At the back of the machine a sheet-steel tray on each side carries the tank or the electrical cabinet. Close the tray's rear end, and give the oil cooler's stand something to bolt to.

Measure from the machine's middle plane (x) and the floor (z). The tray's outside runs from (180, 315) level to (335, 315), up to (380, 405), then almost upright. The plastic bonnet starts at z = 443. The stand lies against your part's front face with M6 threads at (132, 426) and (160, 426). Both sides of the machine are alike in all this.

Two things must stay free: the motor's air inlet, a 230 mm circle about (0, 363), and the tank's drain valve, 22 mm across at (160, 336). Stand and cooler weigh about 10 kg, shared by two of these parts, and the breaker shakes them. 300 a year.

A flat plate does all of it, so this is 5 mm S235, laser-cut, with no bends. Lower and outer edges follow the tray's outside, which leaves a seam along the whole end of the tray. The top stops at z = 441, 2 mm under the bonnet.

Toward the middle the plate reaches past the tray to x = 120, as a tongue that takes the stand's two screws in 6.6 mm holes. The tongue's lower edge slopes from (120, 408) to (180, 365). Its inner corner stays about 128 mm from the inlet's centre, outside the 115 mm radius. Below the slope the edge stands at x = 180, 9 mm clear of the drain valve. Both corners are rounded, 10 and 20 mm, the larger one where the tongue leaves the tray and shaking would start a crack.

There is nothing handed in a flat plate, so the same piece is turned over for the other side.

CAD program (CadQuery, mm):

```python
"""Rear plate, drawn flat: x is the brief's x, y is its height z above the floor, and z here is the plate's thickness."""

import math
import cadquery as cq

CLEARANCE = {3: 3.4, 4: 4.5, 5: 5.5, 6: 6.6, 8: 9, 10: 11, 12: 13.5, 16: 17.5}
FRAME = 170
FRAME_T = 10
TRAY_Z = 320
PAN_T = 5
TRAY_KNEE = (335, 405)
REAR_PLATE_EDGE = [(120, 408, 10), (FRAME + FRAME_T, 365, 20)]  # clear of the motor's air inlet and the tank's outlet
COVER_T = 4
COVER_DRAFT = 3
BODY_Z = 443
BODY_HALF = 382
STAND_SCREWS = [(132, 426), (160, 426)]

SLOPE = math.tan(math.radians(COVER_DRAFT))


def lip_at(z):
    """The outside of the lip that the covers are screwed to."""
    return BODY_HALF - COVER_T - 0.25 - (z - BODY_Z) * SLOPE, z


TRAY_PATH = [(FRAME + FRAME_T, TRAY_Z - PAN_T), (TRAY_KNEE[0], TRAY_Z - PAN_T), lip_at(TRAY_KNEE[1])]

top = BODY_Z - 2

outline = [*TRAY_PATH, lip_at(top), (REAR_PLATE_EDGE[0][0], top), *[(x, y) for x, y, _ in REAR_PLATE_EDGE]]
plate = cq.Workplane("XY").polyline(outline).close().extrude(PAN_T)

for x, y, radius in REAR_PLATE_EDGE:
    plate = plate.edges("|Z").edges(cq.selectors.NearestToPointSelector((x, y, PAN_T / 2))).fillet(radius)

result = (
    plate.faces(">Z")
    .workplane(origin=(0, 0, 0))
    .pushPoints(STAND_SCREWS)
    .hole(CLEARANCE[6])
)
```
